Customers want to fit a camera or lamp at the front of a robot's deck. We need a raised mount for it on the steel deck lid, which is 1.5 mm thick.

- Datum: centre of the accessory's base, on the robot's centre line.
- The accessory has M4 screws at the centre and at ±19 mm lengthwise, ±52 mm across. Its nuts must be reachable from below.
- It weighs up to 2 kg and sees shocks of about 3 g.
- Its lead is tied down beside the mount.
- The lid's flat top ends 20 mm ahead of the datum, where its edge bends down.
- The lid slides out under a rack, so the mount may stand at most 65 mm high.
- Outdoors, painted with the lid; 100 a year.

A 60 N shock asks little of the metal, so the shape follows the nuts and the lid's edge. A channel with its web on top gives a flat seat of 58 × 120 mm between the bends. It stands 20 mm high, which leaves 18 mm under the web for nuts and a spanner, reached from the open ends.

The cheeks stand at the two sides and rest on the lid over their full foot, where they are welded. In front the foot stops at 20 mm and a slanted cut rises from there, so no weld falls on the lid's bend, while the seat above still reaches 29 mm forward.

It is cut from 2 mm S235 and folded twice. The five top holes are 5 mm and give M4 screws some play. Each cheek has an 8 mm hole and a 13 × 5 mm slot for cable ties.

The part in build123d (millimetres):

```python
"""Deck lug. X points ahead; the origin lies on top of the lid, 20 mm straight below the centre of the accessory's base."""

from math import atan2, degrees, tan
from build123d import *

RIGHT, LEFT = SIDES = (-1, 1)
Z = Vector(0, 0, 1)
HULL_T = 2
SEAM_GAP = 0.2
LUG_HALF, LUG_HOLES = 64, [(0, 0), (-19, -52), (19, -52), (-19, 52), (19, 52)]
DECK_LUG_LENGTH = 58
DECK_LUG_HEIGHT = 20


def mirrored(corners):
    """The corners of the left side, followed by those of the right."""
    return [*corners, *[(c[0], -c[1], *c[2:]) for c in reversed(corners)]]


def sides_of(corners):
    return list(zip(corners, [*corners[1:], corners[0]]))


def outline(corners, plane=Plane.XY):
    """A polygon; a third number rounds that corner."""
    with BuildSketch() as sketch:
        with BuildLine():
            Polyline(*[corner[:2] for corner in corners], close=True)
        make_face()
        for corner in corners:
            if len(corner) > 2 and corner[2]:
                fillet(sketch.vertices().sort_by_distance((*corner[:2], 0))[0], corner[2])
    face = sketch.face()
    return plane * (face if face.normal_at().Z > 0 else -face)


def set_back(corners, normal, distances):
    """The corners of a polygon whose sides are each moved inward by their distance."""
    inward = [normal.cross(b - a).normalized() for a, b in sides_of(corners)]
    moved = []
    for k, corner in enumerate(corners):
        lean = inward[k - 1].dot(inward[k])
        shift = inward[k - 1] * (distances[k - 1] - lean * distances[k]) + inward[k] * (distances[k] - lean * distances[k - 1])
        moved.append(corner + shift / (1 - lean**2))
    return moved


def normal_of(corners):
    return sum((a.cross(b) for a, b in sides_of(corners)), Vector()).normalized()


def fold(thickness, metal, *facets, butts=(), relief=0):
    """Adds a folded sheet. Facets are lists of sharp corners (x, y, z and perhaps a radius) on one of its faces, and metal points from the first
    into the sheet. Each facet is bent from the first one that it shares a side with; its other shared sides, and those against butts, are seams."""
    loops, radii, parents = [], [], []
    for facet in (*facets, *butts):
        loop, radius = [Vector(corner[:3]) for corner in facet], [sum(corner[3:]) for corner in facet]
        parent = next((k for k, other in enumerate(loops) if sum(point in other for point in loop) > 1), None)
        turned = normal_of(loop).dot(metal) > 0 if parent is None else any(side in sides_of(loops[parent]) for side in sides_of(loop))
        loops.append(loop[::-1] if turned else loop)
        radii.append(radius[::-1] if turned else radius)
        parents.append(parent if len(parents) < len(facets) else None)
    normals, flats, solids = [normal_of(loop) for loop in loops], [], []

    def angle(one, other, along):
        return atan2(normals[one].cross(normals[other]).dot(along.normalized()), normals[one].dot(normals[other]))

    def setback(one, a, b):
        other = next((k for k, loop in enumerate(loops) if (b, a) in sides_of(loop)), None)
        if other is None:
            return 0
        reach = thickness * tan(angle(one, other, b - a) / 2)
        return max(2 * reach, -reach) if other == parents[one] or one == parents[other] else max(reach, 0) + SEAM_GAP / 2

    for k, loop in enumerate(loops[: len(facets)]):
        flats.append(set_back(loop, normals[k], [setback(k, a, b) for a, b in sides_of(loop)]))
        plane = Plane(loop[0], z_dir=normals[k])
        corners = [(*tuple(plane.to_local_coords(point))[:2], radius) for point, radius in zip(flats[k], radii[k])]
        solids.append(Solid.extrude(outline(corners, plane), normals[k] * -thickness))
        if k:
            parent = parents[k]
            a, b = next(side for side in sides_of(loops[parent]) if side[::-1] in sides_of(loop))
            along, turn = (b - a).normalized(), angle(parent, k, b - a)
            start, end = flats[parent][loops[parent].index(a)], flats[parent][loops[parent].index(b)]
            start += along * (max((flats[k][loop.index(a)] - start).dot(along), 0) + relief)
            end += along * (min((flats[k][loop.index(b)] - end).dot(along), 0) - relief)
            depth = normals[parent] * -thickness
            section = Face(Wire.make_polygon([start, end, end + depth, start + depth]))
            hinge = Axis(start + depth * 2, along) if turn > 0 else Axis(start - depth, -along)
            solids.append(Solid.revolve(section, abs(degrees(turn)), hinge))
    add(solids[0].fuse(*solids[1:], tol=1e-4))


def fold_channel(thickness, half_width, cheek):
    """Adds a channel with two like cheeks of (x, z) corners; its web lies between their first two."""
    cheeks = [[(c[0], side * half_width, *c[1:]) for c in cheek] for side in SIDES]
    fold(thickness, Z * (cheek[2][1] - cheek[1][1]), mirrored(cheeks[1][:2]), *cheeks)


def holes(diameter, places, depth=None):
    with Locations(*places):
        Hole(diameter / 2, depth)


half = DECK_LUG_LENGTH / 2
with BuildPart() as lug:
    fold_channel(HULL_T, LUG_HALF, [(-half, DECK_LUG_HEIGHT), (half, DECK_LUG_HEIGHT), (half, 9, 4), (half - 9, 0), (-half, 0)])
    holes(5, LUG_HOLES)
    with BuildSketch(Plane.XZ):
        with Locations((11, 7)):
            Circle(4)
        with Locations((-12, 7)):
            SlotOverall(13, 5)
    extrude(amount=LUG_HALF, both=True, mode=Mode.SUBTRACT)

result = lug.part
```
